Two cords run along the side of a robot finger and cross on their way to a drum. This wheel guides both of them just before they cross.
- Axial room: 2 mm, from a boss on the link to the finger's outermost plane; the next finger begins 0.5 mm farther out.
- It turns on a 3 x 7 x 2 mm ball bearing, which fills that width.
- Radial room: 5.9 mm from the axis, where the drum's plate turns.
- Cords: 0.5 mm twisted fibre, centred 0.65 and 1.15 mm from the inner face, on opposite sides of the wheel. They should not bend round less than ten times their diameter.
- Load: one cord at 76 N, wrapped through about 57°.
- Dry, indoors, 20 a year.

The bearing and the drum leave a ring between 3.5 and 5.9 mm radius, and both cords have to run in it. I put the cords' centre line at 5.3 mm. They then bend round 10.6 / 0.5 = 21 times their diameter, twice what the fibre asks.

One groove, 1 mm wide, takes both cords side by side. They lie on opposite sides of the wheel and move in opposite directions, so one wheel serves both. The rims stand at 5.7 mm, which is 0.4 mm above the cords' centre line and 0.2 mm clear of the drum's plate.

The cord presses on the wheel with 2 x 76 x sin 28.5° = 73 N. Under the groove there is still 1.5 mm of wall round the bearing, which is plenty in 7075-T6. The wheel is turned in one piece, and the bearing is bonded into a 7.03 mm bore.

The model, in FreeCAD:

```python
"""Idler. It turns about z, with its inner face, toward the link, at z = -8 and its outer face at z = -10; the groove takes two strands side by side."""

import FreeCAD as App
import Part
from FreeCAD import Vector

lead_in = 0.15
large_d = 7
retained = 0.03  # play of a ring that is set in retaining compound
large_seat_d = large_d + retained
outer_a = -10
inner_a = -8
rope_d = 0.5
idler_rope_r = 5.3
groove_a = -9.4
groove_b = -8.4
rope_flange = 0.4
Z = Vector(0, 0, 1)


def turned(*profile):
    """Revolves an (r, z) profile about z."""
    points = [Vector(r, 0, z) for r, z in profile]
    face = Part.Face(Part.makePolygon(points + points[:1]))
    return face.revolve(Vector(0, 0, 0), Z, 360)


def groove_floor(rope_r):
    return rope_r - rope_d / 2 - 0.025


floor, rim = groove_floor(idler_rope_r), idler_rope_r + rope_flange
seat_r = large_seat_d / 2
result = turned(
    (seat_r + lead_in, outer_a),
    (rim, outer_a),
    (rim, groove_a),
    (floor, groove_a),
    (floor, groove_b),
    (rim, groove_b),
    (rim, inner_a),
    (seat_r, inner_a),
    (seat_r, outer_a + lead_in),
)
Part.show(result)
```
